- Job: clamps a swivelling vise to its fixed base from beneath. It turns with the vise when slack.
- Datum: swivel axis, and the underside of the base's inner lip as height 0.
- Base: lip 9 mm thick with a 119 mm bore; below it a round room 140 mm across. Eight notches in the lip, 8.4 mm wide and 45 degrees apart, run from the bore out to 64.2 mm from the axis and let a loose 8 mm pin through. The bench lies at −18.
- Vise: its flat foot rests on the lip at +9. A 12 mm centre pin reaches down to −6.
- Two M10 × 50 hexagon screws, 53 mm either side of the axis, point up and must end at +40. Their heads are 6.4 mm high. They mustn't turn or drop when their nuts are undone from above.
- An 8 mm loose pin, 60 mm from the axis and 24 degrees clockwise from one screw, seen from above, must come to rest at height 0.
- Load: 10 kN per screw.
- 4,000 a year, in oil and dust.

Two screws pull the plate up against the lip with 20 kN. A cast iron disc does this cheaply: sand cast, turned on both sides, drilled, tapped and blackened.

The flange is 136 mm across and 10 mm thick, so it overlaps the lip by 8.5 mm, and by 3.8 mm at the notches. Below it the screw heads still clear the bench by 1.6 mm, and the plate can sink that far when slack. A 118.6 mm spigot centres it in the bore. The spigot rises only 7.5 mm, which leaves 1.5 mm under the vise's foot; if it touched there, the screws would squeeze the foot and not the lip.

Flange and spigot together give the M10 threads 17.5 mm of iron. The screws are drawn tight into them and so stay put while the nuts turn. The centre hole is 12.2 mm. A notch through the spigot lets the loose pin stand on the flange. Two drafted windows save iron, with a 32 mm bar left between them.

The model, in CadQuery:

```python
"""Locking plate. The swivel axis is z, pointing up; the underside of the base's lip, height 0 in the brief, lies at z = 75."""

import cadquery as cq
from math import acos, cos, pi, radians, sin, tan

SEAT_Z = 84
LIP_Z = 75
LOCK_R, LOCK_Z, SPIGOT_R, SPIGOT_Z, LOCK_RING_R, LOCK_BAR = 68, 65, 59.3, 82.5, 44, 32
LOCK_Y = 53
LOCK_BOLT_D = 10
CENTRE_HOLE = 12.2
GUIDE_PIN_R = 60
GUIDE_PIN_ANGLE = -114
GUIDE_PIN_D = 8
GUIDE_PIN = (GUIDE_PIN_R * cos(radians(GUIDE_PIN_ANGLE)), GUIDE_PIN_R * sin(radians(GUIDE_PIN_ANGLE)))
WINDOW_FILLET = 8
WINDOW_DRAFT = 2


def window_outline(z, grow):
    """The outline of the +x window at height z, grown outwards all round."""
    ring, corner = LOCK_RING_R + grow, WINDOW_FILLET + grow
    # the corner arcs touch the bar and the ring, and keep their centres as the window grows
    centre_r = LOCK_RING_R - WINDOW_FILLET
    cx = LOCK_BAR / 2 + WINDOW_FILLET
    angle = acos(cx / centre_r)
    cy = centre_r * sin(angle)
    flat = LOCK_BAR / 2 - grow
    tx, ty = ring * cos(angle), ring * sin(angle)
    middle = (angle + pi) / 2
    mx, my = cx + corner * cos(middle), cy + corner * sin(middle)
    return (
        cq.Workplane("XY", origin=(0, 0, z))
        .moveTo(flat, -cy)
        .threePointArc((mx, -my), (tx, -ty))
        .threePointArc((ring, 0), (tx, ty))
        .threePointArc((mx, my), (flat, cy))
        .close()
        .val()
    )


def plate_windows():
    """The two openings that lighten the locking plate, with their draft."""
    bottom = window_outline(LOCK_Z - 3, 0)
    top = window_outline(LOCK_Z - 3 + SEAT_Z, SEAT_Z * tan(radians(WINDOW_DRAFT)))
    window = cq.Workplane(obj=cq.Solid.makeLoft([bottom, top], True))
    return window, window.mirror("YZ")


plate = (
    cq.Workplane("XY", origin=(0, 0, LOCK_Z))
    .circle(LOCK_R)
    .extrude(LIP_Z - LOCK_Z)
    .faces(">Z")
    .workplane()
    .circle(SPIGOT_R)
    .extrude(SPIGOT_Z - LIP_Z)
)

for window in plate_windows():
    plate = plate.cut(window)

bores = (
    cq.Workplane("XY")
    .circle(CENTRE_HOLE / 2)
    .pushPoints([(0, -LOCK_Y), (0, LOCK_Y)])
    .circle(LOCK_BOLT_D / 2)  # tapped M10 for the lock bolts
    .extrude(SEAT_Z)
)
plate = plate.cut(bores)

guide_pin = (
    cq.Workplane("XY", origin=(0, 0, LIP_Z))
    .center(*GUIDE_PIN)
    .circle(GUIDE_PIN_D / 2 + 2)
    .extrude(SEAT_Z)
)
plate = plate.cut(guide_pin)  # the guide pin stands on the flange

result = plate
```
